- Closes a cabinet's front, carries the controller and tips out 16°.
- Datum: x from the centre, y from the cabinet's front, z from the floor.
- Side panels: inner faces at x ±212.5. Their front edges rise from y 74, z 100 to y 0, z 557, then go straight up to z 914. The panel is flush with the upright edges; at its foot it may stand up to 7 mm behind.
- Stop when shut: a deck edge at y 12.
- Hinge: axis at y 76, z 110. Its leaf lies under the panel's foot, 4 mm above the axis, with screws at x ±36, ±108, ±180.
- Two latches with bodies of 29.6 x 77.6, centred at x ±172, z 815.
- Stay brackets inside: screws at x ±187.75, 385 and 405 mm from the hinge axis, measured up the panel.
- The controller's PP pocket is welded on behind.
- Load: 8 kg in all, plus 100 N at the top edge. The outside stays free of screws.
- 200 a year.

Flush in front at y 0 and stopped by the deck at y 12, the panel is 12 mm thick. It is PP, because the pocket is welded to it.

The side panels break by about 9° at z 557, and the panel follows with a bend of 10°. One sheet is cut flat and bent hot at that knee, which leaves no seam across the front. The part below the knee is about 451 mm long, the upright part 356 mm. At 421 mm wide it has 2 mm of air on each side for swinging.

The latch openings are 30 x 78 mm, with 0.2 mm around the bodies.

The hinge screws go up into the foot's edge. Their six pilot holes, 2.6 mm wide and 21.5 mm deep, run in mid-thickness with 4.7 mm of plastic on either side. The four pilots for the stay brackets are only 9 mm deep, so 3 mm remain and the outside stays whole.

The part in CadQuery (millimetres):

```python
"""Front panel."""

import math
import cadquery as cq

BASE_Z = 100
WALL, THIN = 12, 6
SIDE_Z = 914
ROUTER_R = 3.5  # inside corners of routed plates
PANEL_X = 210.5
PANEL_LEAN = 10
PIANO_Y = 76
PIANO_R = 4
PIANO_T = 1.5
PANEL_SET = 3  # outer face behind the hinge's axis
PIANO_SCREW_XS = (-180, -108, -36, 36, 108, 180)
LATCH_X = 172
LATCH_Z = 840
LATCH_DROP = 25
LATCH_CUT = (30, 78)
STAY_X = 206
STAY_T = 2
STAY_RISE = 395
STAY_BRACKET_W = 26
STAY_BRACKET_L = 32
STAY_PLAY = 0.25
PANEL_PILOT = 2.6
PIANO_PILOT_DEPTH = 21.5
STAY_PILOT_DEPTH = 9
SIDES = (-1, 1)

FLOOR_Z = BASE_Z + THIN
PIANO_Z = FLOOR_Z + PIANO_R


def panel_line(behind):
    """Foot and knee (y, z from the hinge's axis) of a line that runs so far behind the panel's outer face."""
    lean = math.radians(PANEL_LEAN)
    y = (PANEL_SET + behind) * math.cos(lean) - PIANO_R * math.sin(lean)
    z = (PANEL_SET + behind) * math.sin(lean) + PIANO_R * math.cos(lean)
    return (y, z), (behind - PIANO_Y, z + (PIANO_Y + y - behind) / math.tan(lean))


outer_foot, outer_knee = panel_line(0)
inner_foot, inner_knee = panel_line(WALL)
top = SIDE_Z - PIANO_Z

panel = (
    cq.Workplane("YZ")
    .polyline([outer_foot, outer_knee, (outer_knee[0], top), (inner_knee[0], top), inner_knee, inner_foot])
    .close()
    .extrude(PANEL_X, both=True)
)
panel = panel.edges("|X").edges(cq.selectors.NearestToPointSelector((0, *outer_knee))).fillet(2 * WALL)
panel = panel.edges("|X").edges(cq.selectors.NearestToPointSelector((0, *inner_knee))).fillet(WALL)

latch_cuts = (
    cq.Workplane("XZ", origin=(0, -PIANO_Y, LATCH_Z - LATCH_DROP - PIANO_Z))
    .pushPoints([(s * LATCH_X, 0) for s in SIDES])
    .rect(*LATCH_CUT)
    .extrude(-WALL)
    .edges("|Y")
    .fillet(ROUTER_R)
)

# pilot holes of the lower part, drawn upright and then leaned with it
piano_pilots = (
    cq.Workplane("XY", origin=(0, PANEL_SET + WALL / 2, PIANO_R - PIANO_T))
    .pushPoints([(x, 0) for x in PIANO_SCREW_XS])
    .circle(PANEL_PILOT / 2)
    .extrude(PIANO_T + PIANO_PILOT_DEPTH)
    .rotate((0, 0, 0), (1, 0, 0), PANEL_LEAN)
)
stay_pilots = (
    cq.Workplane("XZ", origin=(0, PANEL_SET + WALL + STAY_T, STAY_RISE))
    .rarray(2 * (STAY_X - STAY_PLAY - (STAY_BRACKET_W - 8)), STAY_BRACKET_L - 12, 2, 2)
    .circle(PANEL_PILOT / 2)
    .extrude(STAY_T + STAY_PILOT_DEPTH)
    .rotate((0, 0, 0), (1, 0, 0), PANEL_LEAN)
)

result = panel.cut(latch_cuts).cut(piano_pilots).cut(stay_pilots)
```
